- Links a pair of balance springs to a pivot pin on a robot arm and swings as the arm leans.
- Datum: the pin's axis. The pin is 12 mm, in a flanged dry bush of 14 mm outside and 9 mm length, flange included.
- At one end the pin sits in a fork: slot 10 mm wide, floor 19 mm behind the pin, cheeks rounded at 28 mm radius. The bush has one flange, which takes 1 mm of the slot. From square to the floor, the link swings 59° to one side and 40° to the other.
- Springs: two, side by side, 40 mm outside, with hooks of 6 mm wire. The hooks must stay outside the fork's cheeks.
- Pull: about 0.8 kN from each spring at full lean.
- Open to paint mist; no greasing.
- 200 a year, the same part at both ends of the springs.

Two springs pull evenly only if the link can swing, so this is a flat triangle with one eye and two hook holes. S235 plate 8 mm thick matches the bush's length behind its flange and fits the 10 mm slot with the flange and 1 mm of play. Laser cutting gives the outline directly, and only the 14 mm bush hole is reamed.

The hook holes stand 42 mm apart, which keeps the 40 mm springs 2 mm from each other. They lie 28 mm along from the pin, or 35 mm diagonally, so even their near edges are outside the 28 mm cheeks. At 11 mm they let the 6 mm wire tilt.

The eye's radius is 15 mm. It clears the slot's floor by 4 mm and leaves 8 mm of steel beside the bush, where 1,600 / (2 × 8 × 8) = 12.5 MPa. At 59° of swing the 13 mm corner round a hook hole comes nearest to the floor: it reaches 35 × sin 5.9° + 13 = 16.6 mm behind the pin, which still leaves 2.4 mm. Zinc plating protects the edges.

The part in build123d (millimetres):

```python
"""Spring yoke."""

import math
from typing import NamedTuple
from build123d import *

BULKHEAD_D = 24
YOKE_T = 8
YOKE_HALF = 21
YOKE_REACH = 28
YOKE_HOLE = 11
YOKE_BUSH = 14
EAST = (1, 0, 0)
SOUTH = (0, -1, 0)
UP = (0, 0, 1)
DOWN = (0, 0, -1)
PITCH = {3: 0.5, 4: 0.7, 5: 0.8, 6: 1, 8: 1.25, 10: 1.5, 12: 1.75, 16: 2}
G18, G14, G38, G12, G34 = 9.73, 13.16, 16.66, 20.96, 26.44  # ISO 228 ports
PITCH |= {G18: 0.907, G14: 1.337, G38: 1.337, G12: 1.814, G34: 1.814, BULKHEAD_D: 1.5}
TAP_DRILL = {d: round((d - p) * 20) / 20 for d, p in PITCH.items()}
LEAD_IN, DRILL_POINT = 0.5, 118


class Bore(NamedTuple):
    kind: str  # drill, tap, ream, seat (bored to a fit), recess or lead-in
    d: float
    at: tuple
    way: tuple
    depth: float
    through: bool = False
    sink: tuple = (0, 0)  # counterbore: diameter, depth
    cone: float = 0  # countersink: diameter
    pointed: bool = False  # it ends in a twist drill's point
    slope: float = 45  # of the countersink, from the axis

    def point(self, depth):
        return Vector(self.at) + Vector(self.way).normalized() * depth

    def place(self, depth=None):
        """Where a screw or fitting sits: on the counterbore's floor, z pointing out."""
        return Plane(self.point(self.sink[1] if depth is None else depth), z_dir=-Vector(self.way)).location

    @property
    def drilled_depth(self):
        return self.depth if self.through or self.kind != "tap" else self.depth + 2 * PITCH[self.d]

    @property
    def lead_in(self):
        return (self.cone - self.d) / 2 if self.cone else LEAD_IN * (self.kind in ("seat", "ream") and self.d >= 12)

    @property
    def profile(self):
        """Its corners (diameter, depth)."""
        wide, sunk = self.sink
        mouth = [(wide, 0), (wide, sunk), (self.d, sunk)] if sunk else [(self.d + 2 * self.lead_in, 0), (self.d, self.lead_in / math.tan(math.radians(self.slope)))] if self.lead_in else [(self.d, 0)]
        pilot = [(TAP_DRILL[self.d], self.depth), (TAP_DRILL[self.d], self.drilled_depth)] if self.drilled_depth > self.depth else []
        return [(0, 0), *mouth, (self.d, self.depth), *pilot, (0, self.drilled_depth + self.pointed * self.d / 2 / math.tan(math.radians(DRILL_POINT / 2)))]


def polar(r, angle):
    return r * math.cos(math.radians(angle)), r * math.sin(math.radians(angle))


def both(v):
    return -v, v


CUT = Mode.SUBTRACT
SIDE_VIEW = Plane(origin=(0, 0, 0), x_dir=EAST, z_dir=SOUTH)  # x and z; it faces -y


def figure(corners, discs=(), plane=Plane.XY):
    """A polygon of corners (u, v) or (u, v, radius), joined with discs (u, v, radius)."""
    area = sum(a[0] * b[1] - b[0] * a[1] for a, b in zip(corners, corners[1:] + corners[:1]))
    with BuildSketch(plane) as s:
        Polygon(*[c[:2] for c in (corners if area > 0 else corners[::-1])], align=None)
        for u, v, r in discs:
            with Locations((u, v)):
                Circle(r)
        for u, v, r in (c for c in corners if len(c) == 3):
            fillet(s.vertices().sort_by_distance((u, v, 0))[0], r)
    return s.sketch


def slab(axis, span, corners, discs=(), mode=Mode.ADD):
    """A figure pushed along an axis; it is drawn in (y, z), (x, z) or (x, y)."""
    plane = {"x": Plane.YZ.offset(min(span)), "y": SIDE_VIEW.offset(-max(span)), "z": Plane.XY.offset(min(span))}[axis]
    extrude(figure(corners, discs, plane), abs(span[1] - span[0]), dir=plane.z_dir, mode=mode)


def belt(a, b):
    """The four corners of the band round two discs."""
    du, dv = b[0] - a[0], b[1] - a[1]
    heading, spread = math.degrees(math.atan2(dv, du)), math.degrees(math.acos((a[2] - b[2]) / math.hypot(du, dv)))
    return [(c[0] + polar(c[2], heading + s * spread)[0], c[1] + polar(c[2], heading + s * spread)[1]) for c, s in ((a, -1), (b, -1), (b, 1), (a, 1))]


def bore_out(holes):
    if holes:
        add([Solid.revolve(Face(Wire.make_polygon([(d / 2, 0, z) for d, z in h.profile])), 360, Axis.Z).moved(Plane(h.at, z_dir=h.way).location) for h in holes], mode=CUT)


def plate(t, corners, holes=(), discs=()):
    with BuildPart() as p:
        slab("z", (0, t), corners, discs)
        bore_out(holes)
    return p.part


YOKE_HOLES = [Bore("ream", YOKE_BUSH, (0, 0, 0), UP, YOKE_T, True), *[Bore("drill", YOKE_HOLE, (x, YOKE_REACH, YOKE_T), DOWN, YOKE_T, True) for x in both(YOKE_HALF)]]

eye, left, right = (0, 0, 15), (-YOKE_HALF, YOKE_REACH, 13), (YOKE_HALF, YOKE_REACH, 13)

result = plate(YOKE_T, [*belt(eye, right)[:2], right[:2], left[:2], *belt(left, eye)[:2]], YOKE_HOLES, [eye, left, right])
```
